This shaft drives the impeller of a boat's water jet from a motor coupling. One end runs in water, the other in a dry housing.

Positions run forward from the impeller's fore face, in mm:
- tail bush, bore 8.03: −68 to −53
- M10 lock nut, 11.4 long, against the impeller's aft face at −38
- impeller, bore 10: −38 to 0, with a key 3 × 3 × 16 centred at −19
- sprung half of a 14 mm face seal: 135 to 153, backed by a 1 mm circlip at its aft end
- two bearings 12 × 28 × 8: 181 to 197, then a 12 mm spacer
- coupling, bore 12: 209 to 227, with a key 4 × 4 × 12 centred at 218

Torque peaks at 6.2 N m, and speed at 15,000 rpm. The impeller pushes forward with about 400 N. Salt water. 600 a year.

Everything on the shaft but its two keyways is round and must run true, so it is turned from 316 bar, with the seats for seal and bearings ground.

The diameters rise from both ends to 14 mm in the middle, so each piece slides on from its own side. The shoulders carry the thrust: the impeller pushes on the step from 10 to 14 mm, and the step from 14 to 12 mm pushes on the bearings. No key or clip on the shaft carries it.

The long middle keeps the seal's full 14 mm for stiffness. A groove 13.4 mm across takes the circlip behind the seal.

Torque is highest for its section at the impeller's keyway, 1.8 mm deep. On the remaining 8.2 mm it gives 16 × 6,200 / (π × 8.2³) = 57 MPa. The 8 mm relief beside the nut lies beyond that key and carries none of the drive. The tail is 7.96 mm, leaving 0.07 mm for water in the bush.

The model, in build123d:

```python
"""Pump shaft. z runs forward along its axis, with the impeller's fore face at z = 82."""

from build123d import *

IMPELLER_FROM = 44
IMPELLER_TO = 82
IMPELLER_KEY_AT = 63
BUSH_AT = 14
BOSS_FACE = 255
SHAFT_D = 12
WET_SHAFT_D = 14
SEAL_AT = -20
SEAL_HEAD = (24, 18)
BEARINGS_AT = (8, 16)
HUB_AT = 36
HUB_L = 18
SPIDER_L = 13
PUMP_SHAFT = [(7.96, BUSH_AT + 1, 30), (10, 30, IMPELLER_FROM + 1), (9.98, IMPELLER_FROM + 1, IMPELLER_TO), (WET_SHAFT_D, IMPELLER_TO, BOSS_FACE + BEARINGS_AT[0]),
              (SHAFT_D, BOSS_FACE + BEARINGS_AT[0], BOSS_FACE + HUB_AT + HUB_L)]
SEAL_FROM = SEAL_AT - SEAL_HEAD[1]
PUMP_SHAFT_GROOVES = [(8, IMPELLER_FROM - 2, IMPELLER_FROM + 1), (13.4, BOSS_FACE + SEAL_FROM - 1.1, BOSS_FACE + SEAL_FROM)]
HUB_KEYS_AT = (HUB_AT + HUB_L / 2, HUB_AT + 1.5 * HUB_L + SPIDER_L)
SMALL_KEY, LARGE_KEY = (16, 3, 1.8), (12, 4, 2.5)  # DIN 6885 A: length, width, depth in the shaft


def radial(radius, z, turn=0):
    return Rot(0, 0, turn) * Pos(radius, 0, z) * Rot(0, 90, 0)


def outline_of(steps, inside=False, edge=0.5):
    """Steps (diameter, from, to) as (radius, z) points along rising z, with a lead-in on each outer corner that is more than 1 mm high."""
    points, way = [], -1 if inside else 1
    for k, (d, start, end) in enumerate(steps):
        drops = [way * (d - steps[j][0]) / 2 if 0 <= j < len(steps) else 9 for j in (k - 1, k + 1)]
        first, last = (edge if drop > edge + 0.5 else 0 for drop in drops)
        points += [(d / 2 - way * first, start), (d / 2, start + first)][not first:] + [(d / 2, end - last), (d / 2 - way * last, end)][: 1 + bool(last)]
    return points


def revolved(points):
    with BuildPart() as part:
        with BuildSketch(Plane.XZ):
            Polygon(*points, align=None)
        revolve(axis=Axis.Z)
    return part.part


def sleeve(outer, inner, start, end):
    return revolved([(inner / 2, start), (outer / 2, start), (outer / 2, end), (inner / 2, end)])


def turned(outside, inside=(), grooves=()):
    line = outline_of(outside)
    with BuildPart() as part:
        add(revolved([(0, line[0][1]), *line, (0, line[-1][1])]))
        if inside:
            bore = outline_of(inside, True)
            if inside[-1][2] < outside[-1][2]:
                bore[-2:] = [(inside[-1][0] / 2, inside[-1][2])]
            add(revolved([(0, bore[0][1]), *bore, (0, bore[-1][1])]), mode=Mode.SUBTRACT)
        for d, start, end in grooves:
            add(sleeve(200, d, start, end), mode=Mode.SUBTRACT)
    return part.part


def keyway(key, shaft_d, z):
    length, width, depth = key
    with BuildPart() as slot:
        with BuildSketch(Plane(radial(shaft_d / 2 - depth, z))):
            SlotOverall(length, width)
        extrude(amount=width)
    return slot.part


with BuildPart() as shaft:
    add(turned(PUMP_SHAFT, (), PUMP_SHAFT_GROOVES))
    add([keyway(SMALL_KEY, 10, IMPELLER_KEY_AT), keyway(LARGE_KEY, SHAFT_D, BOSS_FACE + HUB_KEYS_AT[0])], mode=Mode.SUBTRACT)

result = shaft.part
```
